Each drive wheel's gearmotor is carried by an end plate that also keeps water out of the chassis. Please design it; we need 120,000 a year.

Datum: the chassis' outer port face, z=0 on the axle line, outward positive. The port is 43 mm across, with pilot holes for four 3.5 mm screws at (±21,±21). The gearmotor's flange is 42 mm across, lies inside the port with its face at z=0, and has four M3 threads on a 35 mm circle. Its shaft is 12 mm. The plate holds a 12 x 24 x 6 bearing and a 12 x 22 x 7 lip seal. The wheel's hub begins at z=22.

The motor's reaction is 7 N m at peak. If one wheel carries the whole mower, 97 N acts at z=47. Mud, wet grass and hose water reach the outside.

Bearing and seal must share one axis, so both seats are in one moulding, of PA6-GF30 for stiffness. It parts at the sealing face.

A 53 mm square plate, 4 mm thick, carries a 28.8 mm boss out to z=15.5, short of the hub. The bearing goes in from behind, 6 mm deep against a shoulder, and the gearmotor's face shuts it in. The seal goes in from outside, to z=8. Each seat is drafted near its mouth and parallel only at depth, where it grips.

An O-ring groove surrounds the port. The chassis screws lie outside it. The motor's screws lie inside it, so their heads need a sealing coat. At 7 N m each motor screw carries 7 / (4 x 0.0175) = 100 N and each chassis screw 59 N. The wheel load's 4.6 N m adds about 54 N to each of two chassis screws.

CAD program (CadQuery, mm):

```python
"""Motor plate. The bearing goes in from behind, where the gearmotor's face shuts it in; the seal follows from outside, its lip toward the wet."""

import math
import cadquery as cq

DRAFT = 1
COVER_SCREW = 3.5  # thread-forming screws for plastics
CLEAR = {COVER_SCREW: 4}
BEARING_6901 = (12, 24, 6)
PRESS = 0.05
PORT_RING = (44, 2)
RING_SQUEEZE = 0.22
PORT_SCREW = 21
PLATE_T = 4
GEAR_PCD = 35
AXLE_D = 12
SEAL_Z, SHAFT_SEAL = 8, (12, 22, 7)


def tan(degrees):
    return math.tan(math.radians(degrees))


def seat(d, z0, z1, lead=0.5, drafted=0):
    """The room of a fitting bore with a lead-in at its mouth, z0; behind this it is drafted for a length."""
    way, r = math.copysign(1, z1 - z0), d / 2
    return (
        cq.Workplane("XZ")
        .polyline([
            (0, z0),
            (r + lead, z0),
            (r + drafted * tan(DRAFT), z0 + way * lead),
            (r, z0 + way * (lead + drafted)),
            (r, z1),
            (0, z1),
        ])
        .close()
        .revolve(360, (0, 0), (0, 1))
    )


def gland(ring):
    """The height that an O-ring is squeezed to."""
    return ring[1] * (1 - RING_SQUEEZE)


def ring_groove(ring):
    """The room of an O-ring's groove in the face at z = 0."""
    inside, cord = ring
    return (
        cq.Workplane("XY")
        .circle(inside / 2 + 1.2 * cord)
        .circle(inside / 2 - 0.15 * cord)
        .extrude(gland(ring))
    )


side, shoulder, lip = PORT_SCREW + 5.5, BEARING_6901[2], SEAL_Z + SHAFT_SEAL[2]

boss = (
    cq.Workplane("XY", origin=(0, 0, PLATE_T))
    .circle((BEARING_6901[1] + 4.8) / 2)
    .extrude(lip + 0.5 - PLATE_T, taper=DRAFT)
)
shaft_room = (
    cq.Workplane("XY", origin=(0, 0, shoulder))
    .circle((AXLE_D + 6) / 2)
    .extrude(SEAL_Z - shoulder)
)

plate = (
    cq.Workplane("XY")
    .placeSketch(cq.Sketch().rect(2 * side, 2 * side).vertices().fillet(5.5))
    .extrude(PLATE_T, taper=DRAFT)
    .union(boss)
    .cut(seat(BEARING_6901[1] - PRESS, 0, shoulder, drafted=3))
    .cut(seat(SHAFT_SEAL[1] - 0.3, lip + 0.5, SEAL_Z, drafted=4))
    .cut(shaft_room)
    .cut(ring_groove(PORT_RING))
)

screw_holes = (
    cq.Workplane("XY")
    .rarray(2 * PORT_SCREW, 2 * PORT_SCREW, 2, 2)
    .circle(CLEAR[COVER_SCREW] / 2)
    .extrude(PLATE_T)
)
gear_holes = (
    cq.Workplane("XY")
    .polarArray(GEAR_PCD / 2, 0, 360, 4)
    .circle(3.4 / 2)
    .extrude(PLATE_T)
)

result = plate.cut(screw_holes).cut(gear_holes)
```
